Four of these hold the battery platform 40 mm above the hub plate of a school quadcopter, which makes 4,000 a year. From below, an M3 stud enters each by 6.5 mm; from above, an M3 screw enters by 6 mm. Battery and platform weigh about 250 g. A crash that stops the craft sideways at 10 g puts about 6 N across the top of each. Pupils fit them by hand in a crowded space and may take them off many times.

Repeated assembly calls for metal threads, and hexagon bar gives spanner flats without any milling. I use 6061-T6, 5 mm across flats, cut to 40 mm and tapped at both ends. A finished post weighs about 2 g.

Five millimetres leaves 1 mm of wall outside the M3 thread at the flats. Sideways, 6 N x 40 mm = 240 N mm at the foot. The threaded section there has a modulus of about 11.6 mm³, so it sees 21 MPa, far below yield.

Each thread is 8 mm deep, which takes the 6.5 mm stud with room to spare. The tap drill goes 1.5 mm further for the tap's lead. The middle 21 mm stays solid, as a thread right through would cost tapping time and serve nothing.

The part in FreeCAD (millimetres):

```python
"""Deck post."""

import math

import FreeCAD as App
import Part
from FreeCAD import Vector

DECK_POST = 40.0
POST_AF, POST_THREAD = 5.0, 8.0


def standoff(length, depth, d=3.0, af=POST_AF):
    """A hexagon post on z = 0, tapped at both ends."""
    r = af / 2 / math.cos(math.radians(30))
    points = [
        Vector(r * math.cos(math.radians(a)), r * math.sin(math.radians(a)), 0)
        for a in range(0, 360, 60)
    ]
    hexagon = Part.Face(Part.makePolygon(points + points[:1]))
    post = hexagon.extrude(Vector(0, 0, length))
    post = post.cut(Part.makeCylinder(d / 2, depth))
    return post.cut(Part.makeCylinder(d / 2, depth, Vector(0, 0, length - depth)))


post = standoff(DECK_POST, depth=POST_THREAD)
for z, direction in ((0, 1), (DECK_POST, -1)):
    drill = Part.makeCylinder(
        1.25, POST_THREAD + 1.5, Vector(0, 0, z), Vector(0, 0, direction)
    )  # tap drill
    post = post.cut(drill)

result = post
Part.show(result)
```
